Design the board that carries the user on a reformer carriage; 300 a year. Datum: centre line and the pad's foot edge.

- Below: two rails with flat flanges 216 to 266 mm out, with M6 holes at 241 mm, at 220, 460 and 700 mm.
- Pad, 644 × 735 mm, fixed from below. Its 12 mm board has pilot holes for 4 mm screws 190 mm out, at 47.5, 367.5 and 687.5 mm.
- Headrest hinge: pin at 746 mm, knuckle 10 mm, lower leaf 150 × 36 × 2 mm, reaching under the pad. Its three 4 mm screws are at 718 mm, on the centre line and 55 mm to each side.
- Headrest prop, 6 mm rod and 96 mm wide, landing at 828 mm (leaning) and 861 mm (plumb).
- Shoulder rests: M8 bolts 162 mm out, at 849 and 880 mm. Each rest takes 450 N towards the head end, 88 mm up.
- Rope cleats 278 mm out at 858 mm, guides at 795 and 883 mm, all with screws 38 mm apart. The rope's tail must drop inside the rails, clear of the wheels under them, which reach in to 209 mm from the centre line.

A 1,570 N user may stand on it. The edges are seen. Frame width is 670 mm.

Birch plywood stays flat in a heated room, holds screws in both directions and can be faced and edged with walnut veneer. At 18 mm, with 1,570 N midway between bolt lines 482 mm apart, a 300 mm strip bends at 189,000 / 16,200 = 12 MPa.

The outline is 644 × 900 mm, the pad's width and long enough for the rests. Corners are 18 mm, and the top edge is rounded 2 mm. The edging is 1 mm walnut: with ordinary 0.6 mm veneer the rounding would leave 0.02 mm over the birch, and sanding would bare it.

Everything under the pad must lie flush. The six rail bolts are countersunk, and the hinge leaf sits in a 2 mm recess. Pad screws come from below, also countersunk.

Two grooves, 14 mm wide and 5 mm deep, catch the prop. The width lets its legs lean in the nearer one. The shoulder rests get 9 mm through holes, since wood screws would work loose under that levering. Cleats and guides get pilot holes. A 12 mm hole 185 mm out takes each rope's tail down inside the rails.

It is routed from both faces, then oiled.

CAD program (CadQuery, mm):

```python
"""Deck. y = 0 is the frame's foot end, 190 mm before the pad's foot edge; z = 0 is the underside."""

import cadquery as cq

EDGE_R = 2
M6_CLEAR = 6.6
M8_CLEAR = 9
M6_SINK = 13.5
PILOT4 = 2.8
CLEAR4 = 4.5
PILOT5 = 3.5
CHASSIS_Y = 650
RAIL_W = 50
RAIL_X = 266
DECK_W = 644
DECK_L = 900
DECK_T = 18
DECK_R = 18
DECK_Y = 190
DECK_BOLTS_Y = (-240, 0, 240)
PAD_BOARD_T = 12
CARRIAGE_PAD = (DECK_W, 735, DECK_R, PAD_BOARD_T)
PAD_Y = DECK_Y + CARRIAGE_PAD[1] / 2
PAD_SCREWS = [(x, y) for x in (-190, 190) for y in (-320, 0, 320)]
PAD_SCREW_SINK = 12
HINGE_Y, HINGE_L, LEAF_W, LEAF_T, KNUCKLE_D = 936, 150, 36, 2, 10
HINGE_SCREWS_X = (-55, 0, 55)
HINGE_SCREW_Y = 28
STAY_D = 6
STAY_W = 90
GROOVES_Y, GROOVE_W, GROOVE_DEPTH = (1018, 1051), 14, 5  # the stay drops plumb into the second; wide enough for its legs to lean in the first
REST_X = 162
REST_Y = 945
REST_D = 72
ANGLE_BOLT = 22
POST_Y = 1070
ANGLE_BOLTS_Y = (REST_Y + REST_D + ANGLE_BOLT, POST_Y)
ROPE_X = 278
CLEAT_Y = 1048
FAIRLEADS_Y = (985, 1073)
ROPE_HOLE_X, ROPE_HOLE_Y, ROPE_HOLE = 185, 934, 12  # the tail hangs inside the rails, clear of the wheels
CLEAT_SCREW_X = 19
SIDES = (-1, 1)

DECK_BOLTS = [(s * (RAIL_X - RAIL_W / 2), CHASSIS_Y + y) for s in SIDES for y in DECK_BOLTS_Y]
CLEATS, FAIRLEADS = ([(s * ROPE_X, y) for s in SIDES for y in rows] for rows in ([CLEAT_Y], FAIRLEADS_Y))
CLEAT_SCREWS, FAIRLEAD_SCREWS = ([(x + s * CLEAT_SCREW_X, y) for x, y in spots for s in SIDES] for spots in (CLEATS, FAIRLEADS))
HINGE_RECESS = (HINGE_L + 12, LEAF_W + KNUCKLE_D + 2)

deck = (
    cq.Workplane("XY", origin=(0, DECK_Y + DECK_L / 2, 0))
    .box(DECK_W, DECK_L, DECK_T, centered=(True, True, False))
    .edges("|Z")
    .fillet(DECK_R)
    .faces(">Z")
    .edges()
    .fillet(EDGE_R)
)

recess = (
    cq.Workplane("XY", origin=(0, HINGE_Y - (LEAF_W - KNUCKLE_D) / 2, DECK_T - LEAF_T))
    .box(*HINGE_RECESS, LEAF_T, centered=(True, True, False))
    .edges("|Z")
    .fillet(5)
)

result = (
    deck.cut(recess)
    .faces(">Z")
    .workplane(origin=(0, 0, 0))
    .pushPoints([(0, y) for y in GROOVES_Y])
    .slot2D(STAY_W + STAY_D + GROOVE_W, GROOVE_W)
    .cutBlind(-GROOVE_DEPTH)
    .pushPoints(DECK_BOLTS)
    .cskHole(M6_CLEAR, M6_SINK, 90)
    .pushPoints([(s * REST_X, y) for s in SIDES for y in ANGLE_BOLTS_Y])
    .hole(M8_CLEAR)
    .pushPoints([(s * ROPE_HOLE_X, ROPE_HOLE_Y) for s in SIDES])
    .hole(ROPE_HOLE)
    .pushPoints(CLEAT_SCREWS + FAIRLEAD_SCREWS)
    .hole(PILOT5)
    .pushPoints([(x, HINGE_Y - HINGE_SCREW_Y) for x in HINGE_SCREWS_X])
    .hole(PILOT4)
    .faces("<Z")
    .workplane(origin=(0, PAD_Y, 0))
    .pushPoints(PAD_SCREWS)
    .cskHole(CLEAR4, PAD_SCREW_SINK, 90)
)
```
